- Job: on one side of a harvester head, carry the outer end of a tilt cylinder's base pin and shield the cylinder from logs.
- Datum: the pin's axis; x forward, z up.
- The pin sits in a welded boss, 76 mm in outside diameter.
- Behind, a plate's front face at x = −70.
- In front, a tong housing: its rear face at x = 370, its flat top at z = −90.
- The cylinder, 82 mm thick, runs forward just inside the guard. Its other pin swings on a 211 mm radius about (750, −48), from (581, 78) over the top to (887, 112). That pin's 71 mm head moves in the guard's own plane.
- Load: the cylinder pushes with 108 kN; half reaches this boss, nearly level.
- Outdoors: bark, snow, knocks.
- 12 a year.

The guard is both a shield and a bearing plate, so I make it one flat piece of 12 mm S355, laser-cut and welded in.

The boss gets a 76.4 mm hole, which leaves 0.2 mm all round to set it true before welding. The plate ends on the rear plate and on the housing, and a foot runs 125 mm forward over the housing's top. The joint to the housing is 40 mm high. If it took the whole 54 kN, that would be a pull of 54,000 / (40 × 12) = 112 MPa. The force also acts 110 mm above the joint's middle, and tips the plate with 54 × 0.11 = 5.94 kN m. The joint can't hold that alone: the plate's two ends, 440 mm apart, hold it with 5.94 / 0.44 = 13.5 kN each, up and down, which adds 13,500 / (40 × 12) = 28 MPa of shear. Together that makes √(112² + 3 × 28²) = 122 MPa, against a yield strength of 355 MPa, so 12 mm is enough.

The front edge slopes back and stays over 100 mm behind the moving pin's head. The large window lies over the cylinder, so that its barrel can be seen and cleaned; there is a smaller one below it. All window corners are rounded, by 6 to 25 mm.

CAD program (CadQuery, mm):

```python
"""Guard. Drawn flat, with x forward and y up; the pin's axis is at TILT_BASE, not at the origin."""

import math
import cadquery as cq

WELD_GAP = 0.4
TOP = 215
REAR_X = -770
TONG_X = -70
HOUSING_HALF = 240
HOUSING_T = 20
TILT_BASE = (-700, 305)
RAM_BOSS_D = 76
GUARD_T = 12


class Round(tuple):
    """A circle (x, y, r) that an outline wraps; a negative r is hollow."""


def polar(r, angle, centre=(0, 0)):
    return (centre[0] + r * math.cos(math.radians(angle)), centre[1] + r * math.sin(math.radians(angle)))


def heading(a, b):
    return math.degrees(math.atan2(b[1] - a[1], b[0] - a[0]))


def outline(*nodes):
    """A closed wire through corners (x, y), rounded corners (x, y, radius) and Round circles; anticlockwise if it has circles."""
    wraps = [n[2] if isinstance(n, Round) else 0 for n in nodes]
    ways = [heading(a, b) - math.degrees(math.asin((rb - ra) / math.dist(a[:2], b[:2])))
            for a, b, ra, rb in zip(nodes, nodes[1:] + nodes[:1], wraps, wraps[1:] + wraps[:1])]
    ends = []
    for k, node in enumerate(nodes):
        into, out = ways[k - 1], ways[k]
        if wraps[k]:
            ends.append((polar(wraps[k], into - 90, node), polar(wraps[k], out - 90, node)))
        else:
            back = node[2] * abs(math.tan(math.radians(out - into) / 2)) if len(node) > 2 else 0
            ends.append((polar(-back, into, node), polar(back, out, node)))
    path = cq.Workplane("XY").moveTo(*ends[0][1])
    for start, end in ends[1:] + ends[:1]:
        path = path.lineTo(*start)
        if math.dist(start, end) > 1e-6:
            path = path.tangentArcPoint(end, relative=False)
    return path.close()


HOUSING_REAR = TONG_X - HOUSING_HALF - HOUSING_T

result = (
    outline((REAR_X, 150), (HOUSING_REAR, 175), (HOUSING_REAR, TOP), (-205, TOP), (-245, 281, 60), (-292, 420, 60), (-420, 580, 70),
            (-640, 365, 60), Round((*TILT_BASE, 54)), (REAR_X, TOP))
    .extrude(GUARD_T)
    .cut(outline((-632, 248, 20), (-352, 281, 15), (-375, 455, 20), (-447, 458, 25), (-612, 333, 25)).extrude(GUARD_T))
    .cut(outline((-490, 246, 6), (-440, 208, 10), (-357, 212, 8), (-357, 255, 8)).extrude(GUARD_T))
    .moveTo(*TILT_BASE)
    .circle((RAM_BOSS_D + WELD_GAP) / 2)
    .cutThruAll()
)
```
